This lid closes a servo drive's electronics tray, takes heat from two chips and carries a removable safety unit; 4,000 a year, IP54. Heights count from the tray's rim, lengths from the motor's mounting face: the rim is 70 mm wide from 71 to 259, with 3 mm dowels on the centre line at 80 and 255.3 and M3 screws at (±20.5, 80) and (±27, 255.5). A seal 1.5 mm wide stands 0.55 proud of the rim, its middle line at ±32.6 across and at 86.6 and 249.9 along. Parts inside stand up to 14.1 high (4 ahead of 117), but for the safety unit's 12.7 x 5.1 socket at (0, 230), 16.7 high; the chips lie at (−8, 196) and (3, 211.5), the second 0.7 lower, under equal soft pads 10 mm square. The safety unit seats on top at 17.5, with a foam seal 3 mm wide and 1.5 thick and M3 screws at (±30.8, 190); its card comes to rest 2.7 above that seat, and has on the centre line a guide hole of 4.3 mm at 238 and a lengthwise slot as wide at 158, while its pins engage over the last 5 mm.

The lid must conduct heat, take threads and locate two neighbours, so I die-cast it in A380 and machine only what has to fit: the rim is milled flat, the dowel holes are drilled and two threads tapped.

With a 2.5 mm wall under the seat at 17.5 mm, the inside is 15 mm high and clears the parts by 0.9 mm; the socket passes through an 18 x 9 mm opening. Under the roof a round seat 0.7 mm high makes up for the lower chip, so both pads are squeezed alike.

Two tapered pegs, 4.2 mm at the root, stand on the top. They enter the safety card 8.8 mm before it seats, well ahead of its pins.

The foam lies in a cast groove 1 mm deep. The safety unit's screw bosses grow out of the leaning side walls, outside the seal. In front the roof falls in an arc to the nose, where the screws sit in recesses with the wall carried round them. The sides of the nose's raised middle are over 2 mm high at the front; upright, they would drag in the die, so they lean in by 1°.

The model, in build123d:

```python
"""Drive lid. The tray's rim lies at z = 87.5; y counts back from the motor's mounting face."""

import functools
import math
from build123d import *

DRAFT, CORE_DRAFT = 1, 2
STOCK = 0.5  # on cast faces that are machined
PITCH = {3: 0.5, 4: 0.7, 5: 0.8}
CLEARANCE_HOLE = {3: 3.4, 4: 4.5}
DOWEL_D = 3
DRIVE_HALF, DRIVE_Y, DRIVE_CORNER = 35, (71, 259), 2.5
GASKET_W = 3
SEAM_Z = 87.5
ROOM_HALF, ROOM_Y, ROOM_CORNER, NOSE_ROOM_Y = 30.2, (89, 247.5), 3, (74, 84.5)
BOSS_D = 7
LID_DOWELS, LID_DOWEL_L, LID_DOWEL_IN, DOWEL_WEB = [(0, 80), (0, 255.3)], 8, 4.2, 5
LID_DOWEL_HOLE = LID_DOWEL_L - LID_DOWEL_IN + 0.3
LID_TOP, LID_WALL, LID_SIDE_IN, LID_END_IN, LID_EDGE = 105, 2.5, 1.5, 1.1, 1.2
LID_BEND_Y, LID_NOSE_Z, PANEL_NOSE_Z, PANEL_HALF = 117, 97.8, 100.7, 21.2
LID_BACK_Y, LEDGE_Z = 252.3, 93.2
NOSE_SCREWS, NOSE_SEAT_Z, NOSE_RECESS_D = [(side * 20.5, 80) for side in (-1, 1)], 98, 7.5
LEDGE_SCREWS = [(side * 27, 255.5) for side in (-1, 1)]
OPTION_Y, OPTION_OPENING, MODULE_TAP = 230, (18, 9), (3, 7, 9)
GUIDES = [(0, 238), (0, 158)]
GUIDE_D = 4.2
GUIDE_L = 9
GUIDE_TIP = 2.5
MODULE_GROOVE_DEEP = 1
MODULE_GASKET_INSET = 1.4
MODULE_HALF = 32
MODULE_BACK = 247
MODULE_SKIRT = 1
CHEEK_NOSE = 121
BROW_NOSE = 116.5
BROW_HALF = 22.6
MODULE_SCREW_X = 30.8
MODULE_SCREW_Y = 190
MODULE_SCREWS = [(side * MODULE_SCREW_X, MODULE_SCREW_Y) for side in (-1, 1)]
FIELDBUS_AT = (3, 211.5)
PAD_SEAT_D, PAD_SEAT_H = 16, 0.7  # under the lid: the fieldbus chip is so much lower than the controller
UP = (Align.CENTER, Align.CENTER, Align.MIN)
sin, cos, tan = (lambda a, f=f: f(math.radians(a)) for f in (math.sin, math.cos, math.tan))


def outline(points, plane=Plane.XY):
    """A flat polygon; a third number rounds its corner."""
    with BuildSketch(plane) as sketch:
        with BuildLine():
            Polyline(*[p[:2] for p in points], close=True)
        make_face()
        for x, y, radius in (p for p in points if len(p) > 2):
            fillet(sketch.vertices().sort_by_distance((x, y, 0))[0], radius)
    return sketch.sketch


def pad(half, y0, y1, corner, z):
    """A level rectangle with round corners, centred across."""
    with BuildSketch(Plane.XY.offset(z)) as sketch:
        with Locations((0, (y0 + y1) / 2)):
            RectangleRounded(2 * half, y1 - y0, corner)
    return sketch.sketch


def discs(places, diameter, z):
    with BuildSketch(Plane.XY.offset(z)) as sketch:
        with Locations(*places):
            Circle(diameter / 2)
    return sketch.sketch


def drill(places, diameter, z, depth):
    """Holes from the level z: upward for a positive depth."""
    extrude(discs(places, diameter, z), depth, mode=Mode.SUBTRACT)


def tap(places, sizes, z, way):
    thread, deep, drilled = sizes
    drill(places, thread, z, way * deep)
    drill(places, thread - PITCH[thread], z, way * drilled)


def cones(places, d0, z0, z1, draft, mode=Mode.ADD):
    """Cast or moulded bosses and pins: d0 across at z0, and narrower by the draft toward z1."""
    d1 = d0 - 2 * abs(z1 - z0) * tan(draft)
    with Locations(*[(x, y, min(z0, z1)) for x, y in places]):
        Cone(*((d0 / 2, d1 / 2) if z1 > z0 else (d1 / 2, d0 / 2)), abs(z1 - z0), align=UP, mode=mode)


def nose_pockets(z):
    """Four pockets in the nose, between the webs that take its screws and its dowel"""
    with BuildSketch(Plane.XY.offset(z)) as pockets:
        add(pad(DRIVE_HALF - 3, *NOSE_ROOM_Y, 2, 0))
        with Locations(*NOSE_SCREWS):
            Rectangle(BOSS_D, 20, mode=Mode.SUBTRACT)
        with Locations(LID_DOWELS[0]):
            Rectangle(DOWEL_WEB, 20, mode=Mode.SUBTRACT)
        fillet(pockets.vertices().filter_by(lambda v: abs(v.X) < ROOM_HALF - 3), 1.5)
    return pockets.sketch


def lid_profile(nose_z, drop=0):
    """The lid from the side: level behind, and falling in an arc to its nose."""
    front, run, fall = DRIVE_Y[0] - 2, LID_BEND_Y - DRIVE_Y[0], LID_TOP - nose_z
    radius = (run**2 + fall**2) / (2 * fall)
    with BuildSketch(Plane.YZ) as sketch:
        with BuildLine():
            nose = (front, LID_TOP - drop - radius + math.sqrt(radius**2 - (LID_BEND_Y - front) ** 2))
            TangentArc((LID_BEND_Y, LID_TOP - drop), nose, tangent=(-1, 0))
            Polyline(nose, (front, SEAM_Z - 2), (DRIVE_Y[1], SEAM_Z - 2), (DRIVE_Y[1], LID_TOP - drop), (LID_BEND_Y, LID_TOP - drop))
        make_face()
    return sketch.sketch


def lid_block(half, side_in, nose_z, corner):
    under = SEAM_Z - STOCK
    with BuildPart() as block:
        loft([pad(half, DRIVE_Y[0], LID_BACK_Y, corner, under), pad(half - side_in, DRIVE_Y[0] + LID_END_IN, LID_BACK_Y - LID_END_IN, corner, LID_TOP + STOCK)], ruled=True)
        extrude(lid_profile(nose_z), DRIVE_HALF + 1, both=True, mode=Mode.INTERSECT)
    return block.part


def mirrored(half):
    return half + [(-p[0], *p[1:]) for p in half[::-1]]


def module_gasket_corners(inset):
    """Follows the module's rim, and passes inside its two screws."""
    x, nose, ear = MODULE_HALF + MODULE_SKIRT - inset, inset - 0.7, inset + 1.1
    step = BROW_HALF + 0.3 - nose
    return mirrored([(step, BROW_NOSE + nose, 0.8), (step, CHEEK_NOSE + nose, 0.8), (x, CHEEK_NOSE + nose, 1), (x, MODULE_SCREW_Y - ear, 0.8), (MODULE_SCREW_X - ear, MODULE_SCREW_Y - ear, 1.5),
                     (MODULE_SCREW_X - ear, MODULE_SCREW_Y + ear, 1.5), (x, MODULE_SCREW_Y + ear, 0.8), (x, MODULE_BACK + 0.7 - inset, 1.5)])


def module_band(play, z):
    with BuildSketch(Plane.XY.offset(z)) as sketch:
        add(outline(module_gasket_corners(MODULE_GASKET_INSET - play)))
        add(outline(module_gasket_corners(MODULE_GASKET_INSET + GASKET_W + play)), mode=Mode.SUBTRACT)
    return sketch.sketch


@functools.cache
def lid_outside():
    under = SEAM_Z - STOCK
    with BuildPart() as body:
        add(lid_block(DRIVE_HALF, LID_SIDE_IN, LID_NOSE_Z, DRIVE_CORNER))
        fillet(body.edges().filter_by(lambda e: e.bounding_box().min.Z > LEDGE_Z), LID_EDGE)
        foot = PANEL_HALF + (LID_TOP - under) * tan(DRAFT)
        with BuildPart() as panel:  # the middle of the nose stands higher; its sides lean in, to leave the die
            extrude(outline([(DRIVE_Y[0], under), (LID_BEND_Y, under), (LID_BEND_Y, LID_TOP + STOCK), (DRIVE_Y[0] + LID_END_IN, LID_TOP + STOCK)], Plane.YZ), PANEL_HALF + 1, both=True)
            extrude(outline([(-foot, under), (foot, under), (PANEL_HALF, LID_TOP), (-PANEL_HALF, LID_TOP)], Plane.XZ), DRIVE_Y[1], both=True, mode=Mode.INTERSECT)
            extrude(lid_profile(PANEL_NOSE_Z, 0.05), PANEL_HALF + 1, both=True, mode=Mode.INTERSECT)
            fillet(panel.edges().filter_by(Axis.X).filter_by(lambda e: e.center().Z > LEDGE_Z).sort_by(Axis.Y)[0], LID_EDGE)
            fillet(panel.edges().filter_by(lambda e: abs(e.center().X) > PANEL_HALF - 0.1 and e.center().Z > SEAM_Z and e.center().Y < LID_BEND_Y - 1), LID_EDGE / 2)
        with BuildPart() as ledge:
            extrude(pad(DRIVE_HALF - 0.2, LID_BACK_Y - 8, DRIVE_Y[1], DRIVE_CORNER, under), LEDGE_Z - under, dir=(0, 0, 1), taper=4)
            fillet(ledge.edges().group_by(Axis.Z)[-1], 0.6)
        cones(MODULE_SCREWS, BOSS_D, under + 6, LID_TOP, DRAFT)  # they grow out of the leaning sides
        cones(GUIDES, GUIDE_D, LID_TOP, LID_TOP + GUIDE_L, 1.5)  # they enter the safety board 8.8 before it seats, its pins only 5
        cones(GUIDES, GUIDE_D - 2 * GUIDE_L * tan(1.5), LID_TOP + GUIDE_L, LID_TOP + GUIDE_L + GUIDE_TIP, 25)
        for x, y in NOSE_SCREWS:
            cones([(x, y)], NOSE_RECESS_D + 0.6, LID_TOP, NOSE_SEAT_Z, 3, Mode.SUBTRACT)
        extrude(module_band(0.2, LID_TOP), MODULE_GROOVE_DEEP, dir=(0, 0, -1), taper=5, mode=Mode.SUBTRACT)  # groove of the module's gasket
    return body.part


@functools.cache
def lid_inside():
    """What the die's core forms"""
    under = SEAM_Z - STOCK
    with BuildPart() as room:
        extrude(pad(ROOM_HALF + 0.8, ROOM_Y[0] - 0.8, ROOM_Y[1] + 0.8, ROOM_CORNER + 0.8, under), LID_TOP - under, dir=(0, 0, 1), taper=1.5)
        extrude(nose_pockets(under), LID_TOP - under, dir=(0, 0, 1), taper=3)
        extrude(lid_profile(LID_NOSE_Z, LID_WALL), DRIVE_HALF, both=True, mode=Mode.INTERSECT)
        fillet(room.edges().filter_by(lambda e: e.bounding_box().min.Z > LEDGE_Z and e.center().Y > ROOM_Y[0] - 1), 1)
        cones(MODULE_SCREWS, BOSS_D, LID_TOP, SEAM_Z + 6, CORE_DRAFT, Mode.SUBTRACT)
        cones(NOSE_SCREWS, NOSE_RECESS_D + 2 * LID_WALL, LID_TOP, NOSE_SEAT_Z - LID_WALL, 3, Mode.SUBTRACT)  # the wall goes round the screws' recesses
        cones([FIELDBUS_AT], PAD_SEAT_D, LID_TOP - LID_WALL, LID_TOP - LID_WALL - PAD_SEAT_H, 45, Mode.SUBTRACT)
        cones(NOSE_SCREWS, CLEARANCE_HOLE[3] + 0.8, under, NOSE_SEAT_Z, CORE_DRAFT)
        cones(LEDGE_SCREWS, CLEARANCE_HOLE[3] + 0.45, under, LEDGE_Z, CORE_DRAFT)
        extrude(pad(OPTION_OPENING[0] / 2, OPTION_Y - OPTION_OPENING[1] / 2, OPTION_Y + OPTION_OPENING[1] / 2, 2, LID_TOP - LID_WALL), LID_WALL, dir=(0, 0, 1), taper=3)
    return room.part


with BuildPart() as lid:
    add(lid_outside())
    add(lid_inside(), mode=Mode.SUBTRACT)
    extrude(pad(DRIVE_HALF + 2, DRIVE_Y[0] - 2, DRIVE_Y[1] + 2, 1, SEAM_Z), 1, dir=(0, 0, -1), mode=Mode.SUBTRACT)  # the rim is milled flat
    tap(MODULE_SCREWS, MODULE_TAP, LID_TOP, -1)
    drill(LID_DOWELS, DOWEL_D + 0.1, SEAM_Z, LID_DOWEL_HOLE)

result = lid.part
```
